Design the shaft of a 750 W servo motor. Distances are from the mounting face, positive toward the rear.
- Coupling: 19 h6, ending at −35 mm; key 6 × 6 × 22 mm, 21.5 mm over it; M5 thread 10 mm deep
- Seal lip: 20 mm, at about −1 mm
- Front bearing: 20 × 12 mm, from 4 mm; already in the housing when the shaft enters from behind; 1.2 mm retaining ring ahead
- Rotor core: 24 mm bore, from 19.5 to 61.5 mm with its end plates, pressed on from behind
- Rear bearing: 15 × 9 mm, from 63.5 mm
- Rear bracket: put on from behind; the shaft runs free through its 12.6 mm hole, from 74.5 to 77.7 mm
- Encoder hub: 1:10 taper, 8 mm across at 78 mm, ending by 87 mm; drawn on by an M3 screw; must run true
- Loads: 392 N radial at −17.5 mm, 147 N axial, 8.36 N m, 6,000 r/min
- 100,000 a year

The fits and the order of assembly set the steps. C45 bar is turned in two set-ups and the keyway milled. The seal track is hardened against the lip. Output end, seal track, both journals and taper are then ground in one holding, so the encoder runs true to the bearings. That holding is between centres, and a thread that starts square at the end face would offer the grinder's points only a sharp edge. So each thread has a 60° centre at its mouth, 8 mm across at the M5 and 5 mm at the M3. Of the threads' 10 and 7.5 mm, counted from the end faces, the centres take 2.6 and 1.7 mm.

The seal track is 19.98 mm and the front journal 20.01 mm: the track passes through the waiting bearing, and the journal then grips. A 26 mm collar stops both that bearing and the rotor core. The core's seat is 24.06 mm and knurled, to carry the torque.

At the ring groove, 19 mm across, bending is 392 × 21.5 / 673 = 12.5 MPa. Even the 12 mm circle inside the keyway, less the 8 mm centre, sees only 31 MPa at peak torque.

The keyway is 5.97 mm wide, which holds the key tight. Behind the rear journal a 12 mm neck leads to the taper.

The part in FreeCAD (millimetres):

```python
"""Shaft."""

import FreeCAD as App
import Part
from FreeCAD import Vector

PILOT_H = 3
LEAD_IN = 0.4
FRONT_BEARING_AT = 4
FRONT_BEARING, REAR_BEARING, REAR_BEARING_AT = (20, 42, 12, 27, 6.35), (15, 32, 9, 20.4, 4.76), 63.5
FRONT_BEARING_END, REAR_BEARING_END = FRONT_BEARING_AT + FRONT_BEARING[2], REAR_BEARING_AT + REAR_BEARING[2]
SHAFT_GROOVE_D = 19
SHAFT_GROOVE_W = 1.3
STACK_AT = 20.5
STACK = 40
STACK_END = STACK_AT + STACK
CORE_BORE = 24
PLATE_T = 1
SHAFT_D, SHAFT_OUT, SHAFT_CHAMFER = 18.99, 35, 0.8
KEY = 6
KEYWAY_W = 5.97
KEYWAY_L = 25
KEYWAY_DEPTH = 3.5
END_THREAD, END_THREAD_L, TAIL_THREAD, TAIL_THREAD_L = 5, 10, 3, 7.5
END_CENTRE, TAIL_CENTRE = 8, 5  # the shaft is ground between these
JOURNAL_FIT, CORE_FIT, SEAL_TRACK_D = 0.01, 0.06, 19.98
FRONT_COLLAR_D, REAR_COLLAR_D, NECK_D = 26, 19, 12
TAIL_D, TAIL_AT, TAIL_END, TAIL_TAPER = 8, 78, 86.5, 1 / 10  # the encoder's hub locks on a ground taper
PITCH = {2: 0.4, 2.5: 0.45, 3: 0.5, 4: 0.7, 5: 0.8}


def drill_depth(d, thread):
    """Depth of the tap drill's full diameter under a blind thread."""
    return thread + 3 * PITCH[d]


def half_section(points):
    """A face through (radius, z) points, to be revolved."""
    corners = [Vector(r, 0, z) for r, z in points]
    return Part.Face(Part.makePolygon(corners + corners[:1]))


def tapped_hole(d, thread, centre):
    """A blind tapped hole that runs from the origin to -Z, with a 60 degree centre of that diameter at its mouth."""
    core, deep = (d - PITCH[d]) / 2, drill_depth(d, thread)
    cone = (centre - d) / 2 * 3 ** 0.5
    section = half_section([(0, 0), (centre / 2, 0), (d / 2, -cone), (d / 2, -thread), (core, -thread), (core, -deep), (0, -deep - 0.6 * core)])
    return section.revolve(Vector(0, 0, 0), Vector(0, 0, 1), 360)


def bored(contour):
    """All that lies inside a turned contour."""
    return half_section([(0, contour[0][1]), *contour, (0, contour[-1][1])])


def tail_r(z):
    return (TAIL_D - (z - TAIL_AT) * TAIL_TAPER) / 2


SHAFT_STEPS = [
    (SHAFT_D, -SHAFT_OUT, -PILOT_H),
    (SEAL_TRACK_D, -PILOT_H, FRONT_BEARING_AT - SHAFT_GROOVE_W),
    (SHAFT_GROOVE_D, FRONT_BEARING_AT - SHAFT_GROOVE_W, FRONT_BEARING_AT),
    (FRONT_BEARING[0] + JOURNAL_FIT, FRONT_BEARING_AT, FRONT_BEARING_END),
    (FRONT_COLLAR_D, FRONT_BEARING_END, STACK_AT - PLATE_T),
    (CORE_BORE + CORE_FIT, STACK_AT - PLATE_T, STACK_END + PLATE_T + 0.5),  # knurled
    (REAR_COLLAR_D, STACK_END + PLATE_T + 0.5, REAR_BEARING_AT),
    (REAR_BEARING[0] + JOURNAL_FIT, REAR_BEARING_AT, REAR_BEARING_END + 0.5),
    (NECK_D, REAR_BEARING_END + 0.5, TAIL_AT)]
SHAFT_CHAMFERS = {0: (SHAFT_CHAMFER, 0), 1: (LEAD_IN, 0), 5: (0, LEAD_IN), 7: (0, LEAD_IN)}  # by step: front, back
GROUND_STEPS = (0, 1, 3, 7)


def shaft_contour(stock=0):
    """The shaft's outline, with that grinding stock on the ground steps and the taper."""
    points = []
    for k, (d, start, end) in enumerate(SHAFT_STEPS):
        front, back = SHAFT_CHAMFERS.get(k, (0, 0))
        more = stock if k in GROUND_STEPS else 0
        points += [(d / 2 - front, start), (d / 2 + more, start + front + more)] if front else [(d / 2 + more, start)]
        points += [(d / 2 + more, end - back - more), (d / 2 - back, end)] if back else [(d / 2 + more, end)]
    tip = TAIL_END - LEAD_IN - stock
    return [*points, (tail_r(TAIL_AT) + stock, TAIL_AT), (tail_r(tip) + stock, tip), (tail_r(TAIL_END) - LEAD_IN, TAIL_END)]


end_hole, tail_hole = tapped_hole(END_THREAD, END_THREAD_L, END_CENTRE), tapped_hole(TAIL_THREAD, TAIL_THREAD_L, TAIL_CENTRE)
end_hole.Placement = App.Placement(Vector(0, 0, -SHAFT_OUT), App.Rotation(Vector(1, 0, 0), 180))
tail_hole.translate(Vector(0, 0, TAIL_END))

# the keyway is open at the shaft's end and round at the other
keyway_r = KEYWAY_W / 2
floor = SHAFT_D / 2 - KEYWAY_DEPTH
keyway_end = KEYWAY_L - SHAFT_OUT
a = Vector(-keyway_r, floor, -SHAFT_OUT - KEYWAY_L)
b = Vector(keyway_r, floor, -SHAFT_OUT - KEYWAY_L)
c = Vector(keyway_r, floor, keyway_end - keyway_r)
d = Vector(-keyway_r, floor, keyway_end - keyway_r)
keyway_outline = Part.Wire([
    Part.LineSegment(a, b).toShape(),
    Part.LineSegment(b, c).toShape(),
    Part.Arc(c, Vector(0, floor, keyway_end), d).toShape(),
    Part.LineSegment(d, a).toShape()])
keyway = Part.Face(keyway_outline).extrude(Vector(0, KEY, 0))

shaft = bored(shaft_contour()).revolve(Vector(0, 0, 0), Vector(0, 0, 1), 360)
shaft = shaft.cut(keyway).cut(end_hole).cut(tail_hole)

result = shaft
Part.show(result)
```
